- Job: join a shaft, two lever studs and the crank pin of a snap spring into one rigid crank, which turns 90 degrees.
- Datum: the shaft's axis, seen from the spring's side. The shaft is a hexagon 13 mm across flats, at any angle that suits: the drive fork at its far end is cut to match.
- Studs: at 0 and 180 degrees on a radius of 26 mm, with spigots 10 mm in diameter and 5 mm long.
- Crank pin: 34 mm out, 70 degrees clockwise from the first stud. It is a shoulder rivet shared with 3 mm plates: a 6 mm tail, 3 mm long, peened into a 90 degree countersink 8.4 mm wide. Its head is on the spring's side.
- The spring swings about that pin in the cam's own plane, and begins 13 mm from the pin.
- Loads: 29 Nm from the lever, and 577 N from the spring.
- Shaft and studs are weldable steel. Indoors, 10,000 operations; 2,000 a year.

Four things meet here at fixed angles, so a single flat plate holds them all: laser cutting places the hexagon and both stud holes in one setting, at no tooling cost.

- **5 mm thick.** The studs stand out on one side and are pushed near their tips. The thickness gives their spigots 5 mm of hole to resist tilting.
- **Stud arm, 28 mm wide.** It leaves 9 mm of steel round each spigot for the weld, and at least 6.4 mm beside the hexagon.
- **Crank arm, 23 mm wide.** Its round end reaches 11.5 mm past the pin, so the spring, which begins at 13 mm, swings past with 1.5 mm to spare.
- **Countersink, 12.4 mm wide, on a drilled hole.** The common rivet is made for 3 mm plate. Sinking the cone 2 mm deeper lets the same rivet fit here.
- **Inner corners, radius 6 mm**, where the arms meet.

S355 welds to shaft and studs. The finished crank is zinc plated.

The part in build123d (millimetres):

```python
"""Cam, about the shaft's axis. The first stud, the brief's 0 degrees, lies at 31 degrees here; the spring's side is up."""

from math import cos, radians, sin
from build123d import *

PLATE = 3
SLOPE = 31
DEAD_CENTRE = 51
CAM_T = 5
SHAFT_HEX = 13
STUD_R = 26
STUD_SPIGOT = 10
CRANK_R = 34
RIVET_SINK = 8.4
TAIL_HOLE = 6.1
FLIP = Rot(180, 0, 0)


def polar(r, angle, about=(0, 0)):
    return about[0] + r * cos(radians(angle)), about[1] + r * sin(radians(angle))


CAM_PIN, CAM_SINK = polar(CRANK_R, 270 + DEAD_CENTRE), RIVET_SINK + 2 * (CAM_T - PLATE)

with BuildPart() as cam:
    with BuildSketch():
        SlotCenterToCenter(2 * STUD_R, 28, rotation=SLOPE)
        with Locations(Vector(CAM_PIN) / 2):
            SlotCenterToCenter(CRANK_R, 23, rotation=270 + DEAD_CENTRE)
        fillet(vertices().sort_by_distance((0, 0, 0))[:2], 6)
        RegularPolygon(SHAFT_HEX / 2 + 0.05, 6, major_radius=False, mode=Mode.SUBTRACT)
        with PolarLocations(STUD_R, 2, SLOPE):
            Circle(STUD_SPIGOT / 2 + 0.05, mode=Mode.SUBTRACT)
    extrude(amount=CAM_T)
    with Locations(Pos(CAM_PIN) * FLIP):
        CounterSinkHole(TAIL_HOLE / 2, CAM_SINK / 2, counter_sink_angle=90)

result = cam.part
```
